A 0.5 mm debris screen lies on a ledge in the 153 mm inlet bore of a vacuum pump and has to stay there in any mounting position, yet users must be able to free it with a common hand tool through the inlet. The retaining part works in a groove 154.6 mm across and 1 mm high, directly above the screen; a centring ring from the chamber comes down to the groove's upper edge, so nothing may stand higher. It should leave the 150 mm opening free apart from what the tool needs, survive repeated removal and suit high vacuum, at 1,000 a year.

A flat open ring springs into the groove and needs no screws in the vacuum. It is laser cut from 0.8 mm spring-temper 301, which fits the 1 mm groove, and electropolished.

- Free, it is 155 mm across, so it presses lightly on the 154.6 mm groove floor and does not rattle. It reaches 0.8 mm behind the bore's wall all round.
- The inside is 150 mm, level with the opening, which makes the ring 2.5 mm wide.
- To pass the 153 mm bore it must close by 2 mm in diameter, or 6.3 mm at the gap. The gap is 14 mm, so there is room. The stress is 6.3 × 193,000 × 2.5 / (3π × 76.25²) = 55 MPa, far inside the elastic range.
- Two 7 mm lugs with 2 mm eyes take circlip pliers. They are the only parts that stand into the opening.

The model, in build123d:

```python
"""Snap ring. Closed with circlip pliers, it lets the screen out through the inlet."""

from build123d import *

SCREEN_LEDGE = 150
SNAP_D, SNAP_T, SNAP_GAP, SNAP_LUG, SNAP_EYE = 155, 0.8, 14, 7, 2


def snap_ring_outline():
    lugs = [(SNAP_D / 2 - SNAP_LUG / 2 - 1.5, side * (SNAP_GAP + SNAP_LUG) / 2) for side in (-1, 1)]
    with BuildSketch() as outline:
        Circle(SNAP_D / 2)
        Circle(SCREEN_LEDGE / 2, mode=Mode.SUBTRACT)
        Rectangle(SNAP_D, SNAP_GAP, align=(Align.MIN, Align.CENTER), mode=Mode.SUBTRACT)
        with Locations(*lugs):
            Rectangle(SNAP_LUG, SNAP_LUG)
        fillet(outline.vertices(), 0.8)
        with Locations(*lugs):
            Circle(SNAP_EYE / 2, mode=Mode.SUBTRACT)
    return outline.face()


with BuildPart() as snap:
    extrude(snap_ring_outline(), SNAP_T, dir=(0, 0, 1))

result = snap.part
```
